- Holds a robot's control box behind its column, sloping 10° up toward the column so that a standing coach can read it.
- Datum: the middle of the box's flat underside; x toward the column along the box, z square to it.
- Box: 112 mm long in x, 146 mm wide. One M4 thread in its floor at x 47, with a 10 mm spacer under it. The box must not turn on that screw.
- A plug hangs under the box as far as x 25; keep clear of it.
- Column side: a plastic lug 28 mm wide with two M4 bolts across it, at x 75.8, z -2.2 and x 78.5, z 13.6.
- The lug stands out from an upright round sleeve, 65 mm in diameter, whose rear is 80.5 mm from the datum, measured level; keep clear of it.
- Load: 50 N pressed down on the box's far edge, x -56.
- Indoor use, partly visible.
- 3,000 needed each year.

The lug wants a cheek on each side and the box wants a floor under it: a U folded from one 2 mm DC01 blank gives both, with two bends. It is laser-cut and powder-coated.

The cheeks stand 28 mm apart and take the two M4 bolts. The U's floor lies 12 mm below the box, so the 10 mm spacer fills the gap above the sheet. The cheeks' upper edges touch the box from x 29 to 56, and the single screw pulls it down on them. Beyond x 56.3 the cheeks rise 22 mm in front of the box's end face, so it cannot turn.

The holder starts at x 27, clear of the plug. Where it leaves the box it is 12 mm deep: 50 N × 112 mm over 143 mm³ is 39 MPa, well inside the steel's yield.

CAD program (build123d, mm):

```python
"""Box holder."""

import math
from build123d import *

CLEAR = {2.2: 2.5, 2.9: 3.2, 3: 3.4, 3.5: 4, 4: 4.5, 5: 5.5, 6: 6.6}
CLAMP_Z = 701
LUG_Y = 14
HOLDER_BOLTS = [(-38, 14), (-38, 30)]
BOX_AT = (-113, 0, 704)
BOX_SLOPE = 10
BOX_SIZE = (112, 146, 24)
HOLDER_REAR = 27
MOUNT_X = 47
HOLDER_DROP = 12
CLAMP = Location((0, 0, CLAMP_Z))
BOX = Location(BOX_AT, (0, -BOX_SLOPE, 0))
LOW = (Align.CENTER, Align.CENTER, Align.MIN)
CUT, KEEP = Mode.SUBTRACT, Mode.INTERSECT


def level(z):
    return Plane.XY.offset(z)


def side(y):
    """x and z as seen from the near side; lengths run toward -y."""
    return Plane.XZ.offset(-y)


def across(x):
    """y and z; lengths run toward +x."""
    return Plane.YZ.offset(x)


def outline(*corners):
    """A sketch through corners (x, y) or (x, y, radius)."""
    with BuildSketch() as sketch:
        Polygon(*[c[:2] for c in corners], align=None)
        for x, y, radius in (c for c in corners if len(c) > 2):
            fillet(sketch.vertices().sort_by_distance((x, y, 0))[0], radius)
    return sketch.sketch


def rect(x0, x1, y0, y1, radius=0):
    return outline(*[(x, y, radius) if radius else (x, y) for x, y in ((x0, y0), (x1, y0), (x1, y1), (x0, y1))])


def bent(line, thickness, radius):
    """The section of a bent strip along its middle line, with this inside radius."""
    points, left, right = [Vector(p) for p in line], [], []
    ways = [(b - a).normalized() for a, b in zip(points, points[1:])]
    for p, before, after in zip(points, [ways[0], *ways], [*ways, ways[-1]]):
        turn, mean = before.cross(after).Z, (before + after).normalized()
        out = Vector(-mean.Y, mean.X) * (thickness / 2 / mean.dot(after))
        radii = [(), ()] if abs(turn) < 1e-9 else [(radius,), (radius + thickness,)][:: 1 if turn > 0 else -1]
        left.append(((p + out).X, (p + out).Y, *radii[0]))
        right.append(((p - out).X, (p - out).Y, *radii[1]))
    return outline(*right, *left[::-1])


def prism(plane, sketch, length, draft=0, mode=Mode.ADD):
    """Extrudes the sketch from the plane; draft narrows it as it goes."""
    for face in sketch.faces():
        face = plane * face
        extrude(face if length > 0 else -face, abs(length), taper=draft, mode=mode)


def pegs(plane, spots, d, length, draft=0, mode=Mode.ADD):
    """Round bosses of diameter d at the plane; draft narrows them as they go."""
    tip = d / 2 - abs(length) * math.tan(math.radians(draft))
    with Locations(*[Location(plane) * Location(spot, (0 if length > 0 else 180, 0, 0)) for spot in spots]):
        if draft:
            Cone(d / 2, tip, abs(length), align=LOW, mode=mode)
        else:
            Cylinder(d / 2, abs(length), align=LOW, mode=mode)


def holes(plane, spots, d, length, draft=0):
    pegs(plane, spots, d, length, draft, CUT)


y, front = LUG_Y + 1, BOX_SIZE[0] / 2 + 0.3
bolts = [(BOX.inverse() * CLAMP * Location((x, 0, z))).position for x, z in HOLDER_BOLTS]
with BuildPart() as holder:
    prism(across(HOLDER_REAR), bent([(-y, 30), (-y, 1 - HOLDER_DROP), (y, 1 - HOLDER_DROP), (y, 30)], 2, 2), 70)
    prism(side(20), outline((HOLDER_REAR, -HOLDER_DROP), (78, -HOLDER_DROP), (78, -7), (82, -7), (87, 22, 2), (front, 22, 2), (front, 0), (HOLDER_REAR, 0, 2)), 40, mode=KEEP)
    prism(side(20), rect(front + 4, front + 16, 2, 17, 1.5), 40, mode=CUT)
    holes(side(20), [(p.X, p.Z) for p in bolts], CLEAR[4], 40)
    holes(level(-HOLDER_DROP), [(MOUNT_X, 0)], CLEAR[4], 2)

result = holder.part
```
